A drone's battery pack is lowered by hand on to a blind-mating socket. This part guides it there and keeps it from shifting in flight.

- One rail on each side of a pack, upright on the inner face of a frame beam.
- Datum: the middle of the beam's height. The beam is 76.2 mm high. Its wall is 2.4 mm thick and has two 3.3 mm holes for 4.2 mm tapping screws, 26 mm below the datum and 12 mm above it.
- The pack's side passes 3.1 mm from the beam's face. It has an upright groove, 21.3 mm wide at the mouth and 8.3 deep, whose flanks slope 38° to a floor 8.4 mm wide. The groove's lower end is flared.
- The seated pack's floor lies 100 mm below the datum. The socket enters the pack in the last 24 mm, and the contacts meet in the last 12.
- Load: 14.7 kg pushed at 1 g, or 144 N. Along the aircraft two rails share it, 72 N each; across the aircraft one rail can take it all.
- Wet, with grit from gloves.
- Yearly need: 8,000.

The groove settles the section: a V 11 mm high with the same 38° flanks and an 8 mm tip. It keeps 0.4 mm of play, so that grit doesn't jam the pack. The sloped flanks centre the pack along the aircraft. Across it the flat tips do, as they touch after 0.4 mm and the flanks only after 0.65.

The rail is 110 mm long and ends 50 mm above the datum. The pack's floor meets it there, 150 mm before it is seated, so it is in line long before the contacts touch. Over its top 28 mm the V sinks from 11 to 2 mm, and this point finds the flared groove without aiming.

Glass-filled nylon is stiff and slides on the pack's case. A solid V would sink as it cools, so the piece is hollow with 2.5 mm walls and is moulded open toward the beam. Two screws sit at the bottom of wells, below the sliding faces.

The model, in build123d:

```python
"""Battery rail. A hollow V that sinks to a point at its upper end, where it finds the pack's groove. It lies along x."""

import math
from build123d import *

X = Vector(1, 0, 0)
Z = Vector(0, 0, 1)


def tan(angle):
    return math.tan(math.radians(angle))


WALL = 2.5
RAIL_Z = (-60, 50)
RAIL_LEAD = 28
RAIL_H = 11
RAIL_TIP = 4
RAIL_FLANK = 38
RAIL_SCREWS = (-26, 12)


def outline(points, radius=0.0):
    """A polygon, its corners rounded."""
    points = [tuple(p)[:2] for p in points]
    if sum(a[0] * b[1] - a[1] * b[0] for a, b in zip(points, points[1:] + points[:1])) < 0:
        points.reverse()
    with BuildSketch() as sketch:
        Polygon(*points, align=None)
        if radius:
            fillet(sketch.vertices(), radius)
    return sketch.sketch


def oblong(x0, x1, y0, y1, radius=0.0):
    return outline([(x0, y0), (x1, y0), (x1, y1), (x0, y1)], radius)


def both(half):
    """The whole outline from its half at +x."""
    return half + [(-x, y) for x, y in reversed(half)]


def round_body(profile, at, way):
    face = Face(Wire.make_polygon([(r, 0, z) for r, z in profile]))
    return Plane(at, z_dir=way).location * Solid.revolve(face, 360, Axis.Z)


def turned(profile, at=(0, 0, 0), way=Z, mode=Mode.ADD):
    """Revolves a profile of (radius, height) about an axis, at one place or at a list of places."""
    add([round_body(profile, p, way) for p in (at if isinstance(at, list) else [at])], mode=mode)


def along(x=0.0):
    """The plane of (y, z) sketches at x; its normal is +x."""
    return Plane.YZ.offset(x)


def rail_section(grow, sunk=0.0):
    """The V of a battery rail, in (y, z); z is the height over the beam's face."""
    top, half = RAIL_H + grow - sunk, RAIL_TIP + grow * tan(45 - RAIL_FLANK / 2)
    return outline(both([(half + (top + 1) * tan(RAIL_FLANK), -1), (half, top)]))


(low, high), screws = RAIL_Z, [X * x for x in RAIL_SCREWS]

def body(wall):
    stations = ((low, 0), (high - RAIL_LEAD, 0), (high, RAIL_H - 2))
    solid = Solid.make_loft([(along(x).location * rail_section(-wall, sunk)).wire() for x, sunk in stations], ruled=True)
    ends = Solid.extrude_taper(oblong(low + wall, high - 3 * wall, -20, 20).face(), Z * (RAIL_H + 1), 2)
    return solid.intersect(ends).solid()
with BuildPart() as rail:
    add(body(0))
    add(body(WALL).cut(*(round_body([(0, 0), (6.2, 0), (6.5, RAIL_H), (0, RAIL_H)], p, Z) for p in screws)), mode=Mode.SUBTRACT)
    turned([(0, 0), (2.3, 0), (2.4, WALL), (4.2, WALL), (4.4, RAIL_H), (0, RAIL_H)], screws, mode=Mode.SUBTRACT)

result = rail.part
```
